Inside the end fitting of a garden hose, a thin flanged tube carries the pull of the hose but overlaps the step made for it by only 0.5 mm a side. This piece bridges the two.

- The step, which is the datum face: 17 mm bore, in a seat 19 mm across and 1 mm deep. The material is aluminium.
- The way in: through an M20 x 1 internal thread, 18.9 mm at its crests.
- The flanged tube: 14 mm outside, passing through the piece, with a flange of 18 mm across and 0.4 mm thick on the front. The bend under the flange has a radius of 0.5 mm.
- A crimped shell round that tube, 15.4 mm outside at its end, which butts against the rear of the piece inside the 17 mm bore.
- Length available between step and flange: up to 2 mm.
- Clamping force 3,750 N, held for years; pull 1,000 N.
- Damp, beside brass and aluminium.
- 400,000 a year.

The clamping force rests on a narrow ring, from the 17 mm bore to the piece's own edge. With an outside of 18.8 mm, which just passes the thread, this is 51 mm² and 74 MPa. Nylon would creep under that and let the joint go loose, so the washer is stainless 304.

The bore is 15 mm, where the flat of the flange begins, so it supports all of that flat and clears the straight tube by 0.5 mm a side. At 14.6 mm its sharp front edge would cut 0.04 mm into the bend, and the flange could not lie flat. The 15.4 mm shell still butts against the rear, by 0.2 mm a side. At 1,000 N the inner part overhangs the step by 1 mm: 1,000 / (π x 17) x 1 gives 19 N mm on each millimetre, and at 1.5 mm thickness a bending stress of about 50 MPa.

It is stamped from strip and tumbled. The ring is 1.9 mm wide, more than its thickness, so it blanks cleanly.

The model, in OpenSCAD:

```openscad
// Fixing washer. Its rear face lies on the step, at z = -14.5, and +z points to the flange.

$fn = 96;

step_z = -14.5;

// of steel, since it bears the clamping force; the bore clears the bend under the flange
fix_d = 18.8;
fix_bore = 15;
fix_t = 1.5;

eps = 0.01;

module fixing_washer() {
    translate([0, 0, step_z])
        difference() {
            cylinder(d = fix_d, h = fix_t);
            translate([0, 0, -eps])
                cylinder(d = fix_bore, h = fix_t + 2 * eps);
        }
}

fixing_washer();
```
